A two-wheeled classroom robot needs a passive third foot that rolls ahead and slides sideways when the robot turns on the spot.

1. It turns on a fixed M4 screw lying across the robot, 14.5 mm above the floor.
2. It runs between two flat cheeks 29 mm apart. The roof above stays at least 17 mm from the middle of the axle.
3. Travel is up to 175 mm/s on hard, dusty indoor floors.
4. It normally carries about 1 N, and about 30 N when someone presses on the robot. A sideways knock of 30 N pushes it against a cheek.
5. 50 a year, with no money for tooling.

Rolling one way and sliding the other calls for a sphere: it has no edge to catch when the robot turns. The axle height sets the diameter at 29 mm.

I cut two flats, 28 mm apart, which leaves 0.5 mm of play at each cheek. Each flat is 7.5 mm across. Less the bore's countersunk mouth, about 23 mm² bears on the cheek, so a 30 N knock in line with the axle presses at 1.3 MPa.

At 175 mm/s it turns at only 115 rpm under about 1 N, so a plain 4.5 mm bore on the screw is enough, with no bush or bearing.

It is printed in PLA, standing on one flat, with supports under its lower curve. The bore is then upright and comes out round, and the rolling equator lies within a single layer, so it doesn't run over layer steps.

CAD program (FreeCAD, mm):

```python
"""Ball. The origin is its middle, and z runs along the axle, which lies across the robot."""

import FreeCAD as App
import Part
from FreeCAD import Vector

LEAD_IN = 0.4
NOSE_W = 36
LUG_T = 3.5
LUG_GAP = NOSE_W - 2 * LUG_T
BALL_D = 29
BALL_PLAY, BALL_BORE = 0.5, 4.5  # a side, and on the M4 axle

flat = LUG_GAP / 2 - BALL_PLAY
side = BALL_D + 1
ball = Part.makeSphere(BALL_D / 2)
ball = ball.common(Part.makeBox(side, side, 2 * flat, Vector(-side / 2, -side / 2, -flat)))
ball = ball.cut(Part.makeCylinder(BALL_BORE / 2, 2 * flat, Vector(0, 0, -flat)))
for end in (1, -1):
    ball = ball.cut(
        Part.makeCone(
            BALL_BORE / 2 + LEAD_IN,
            BALL_BORE / 2,
            LEAD_IN,
            Vector(0, 0, end * flat),
            Vector(0, 0, -end),
        )
    )

result = ball
Part.show(result)
```
